Two upright side plates form the fork in which a lifting arm's two bars pivot. Design the plate; both sides use the same one, 120 a year.

Datum is the lower pivot. The upper pivot is 185 mm above it. At each, a 49.96 mm sleeve must slide through the plate. The plate stands against a steel block 260 mm wide, which offers two M16 threads at ±80 mm and two 16 mm dowels at ±104 mm, all 195 mm below the datum. A ledge on the block begins at -225 mm. Three spacer rods with M8 threads join the pair at (0, 92.5) and (±50, 315). Two 8 mm ribs, 520 mm long, will stiffen the outside at ±56 mm.

One plate takes up to 30 kN upright at the lower pivot, or 10 kN there with 12 kN level at each pivot in opposite directions.

Flat 15 mm S355 plate, laser-cut, is enough in its own plane: 30 kN on a 50 mm bore presses with 40 MPa. Sideways the plate is slender, which is what the ribs and the rods are for.

The opposite 12 kN forces twist the plate with 12 x 0.185 = 2.2 kN·m. Dowels 208 mm apart take this with 10.7 kN each, and 5 kN each of the upright load, about 78 MPa in shear, so the screws only clamp and have 17.5 mm clearance holes. The foot ends 1 mm above the ledge, which leaves the dowels alone to set the height.

The pivots must be parallel on both plates. Their 50 mm bores and the dowel holes are therefore bored in one set-up, after the ribs are welded on. The plate is 245 mm wide and ends 20 mm above the upper rods' centres, with its top corners cut off by 25 mm.

CAD program (CadQuery, mm):

```python
"""Cheek."""

import cadquery as cq

LEAD_IN = 0.5


def grid(xs, ys):
    return [(x, y) for x in xs for y in ys]


def both(v):
    return -v, v


PIVOT_Z = 2675
BAR_PITCH = 185
PIPE_D = 245
PIPE_R = PIPE_D / 2
BLOCK_Z = 2440
BLOCK_T = 70
BLOCK_LEDGE = 10
BLOCK_MIDDLE, CHEEK_FOOT = (BLOCK_LEDGE + BLOCK_T) / 2, BLOCK_Z + BLOCK_LEDGE + 1
CHEEK_T = 15
CHEEK_TOP = 335
CHEEK_CORNER = 25
CHEEK_SCREWS, CHEEK_DOWELS, CHEEK_SEAT = both(80), both(104), BLOCK_Z + BLOCK_MIDDLE - PIVOT_Z
TIE_RODS = [(-50, 315), (50, 315), (0, BAR_PITCH / 2)]
SLEEVE_SEAT = 50

side = [(PIPE_R, CHEEK_FOOT - PIVOT_Z), (PIPE_R, CHEEK_TOP - CHEEK_CORNER), (PIPE_R - CHEEK_CORNER, CHEEK_TOP)]

result = (
    cq.Workplane("XY")
    .polyline(side + [(-x, z) for x, z in side[::-1]])
    .close()
    .extrude(CHEEK_T)
    .faces(">Z")
    .workplane(origin=(0, 0, 0))
    .pushPoints([(0, 0), (0, BAR_PITCH)])
    .cskHole(SLEEVE_SEAT, SLEEVE_SEAT + 2 * LEAD_IN, 90)
    .pushPoints(grid(CHEEK_SCREWS, [CHEEK_SEAT]))
    .hole(17.5)
    .pushPoints(grid(CHEEK_DOWELS, [CHEEK_SEAT]))
    .cskHole(16, 16 + 2 * LEAD_IN, 90)
    .pushPoints(TIE_RODS)
    .hole(9)
)
```
